A robot's eye is a glowing ring around a black disc. This note covers the light-carrying piece; there are two per robot, 1,000 a year.

It shows through a 68.8 mm hole in a black visor 3 mm thick, and should end about flush with the visor's front. It is held from behind the visor, whose back is slightly hollow: 0.5 mm over the hole's width. Behind the visor the head's shell has a 76 mm hole. The black disc, 54 mm across and 2 mm thick, must sit in the middle, flush with the ring.

LEDs on a round board shine from about 12 mm behind. The ring has to glow evenly, without visible points. Indoor use, wiped with cleaner, no load.

The piece has to scatter light and hold the disc, so I mould it in opal polycarbonate.

The visible ring is 68 mm across and stands 3.6 mm above a flange that lies behind the visor. The visor's hollow back keeps it about 0.6 mm off the flange at the centre, so the ring ends level with the front. The flange is 74 mm across: it passes the shell's 76 mm hole and laps the visor by 2.5 mm for a bead of methacrylate adhesive. Tape won't do: the visor's back is hollow from side to side only, so the flange meets it at left and right but stands about 0.6 mm off above and below, and the adhesive has to fill that gap.

In the middle a recess of 54.4 mm, 2.2 mm deep, takes the black disc.

As a solid section the ring would be over 6 mm wide and 5.2 mm deep, and would sink as it cools. A groove from behind, 3 mm deep with 3 degrees of draft, leaves an outer wall of about 2.2 mm and a front 2.2 mm thick.

The part in FreeCAD (millimetres):

```python
"""Eye ring. An opal disc whose raised ring stands in the visor."""

import math

import FreeCAD as App
import Part
from FreeCAD import Vector

EYE_D = 68
PUPIL_D = 54


def turned(*profile):
    """The (radius, height) outline turned about z."""
    points = [Vector(x, 0, z) for x, z in profile]
    section = Part.Face(Part.makePolygon(points + points[:1]))
    return section.revolve(Vector(0, 0, 0), Vector(0, 0, 1), 360)


r, pupil = EYE_D / 2, PUPIL_D / 2 + 0.2
ring = turned((0, -1.6), (r + 3, -1.6), (r + 2.9, 0), (r, 0), (r - 0.2, 3.6), (pupil + 0.2, 3.6), (pupil, 1.4), (0, 1.4))

# groove under the ring, both walls drafted 3 degrees
draft = 3 * math.tan(math.radians(3))
groove = turned((pupil + 2.2, -1.6), (r - 2.2, -1.6), (r - 2.2 - draft, 1.4), (pupil + 2.2 + draft, 1.4))
ring = ring.cut(groove)

result = ring
Part.show(result)
```
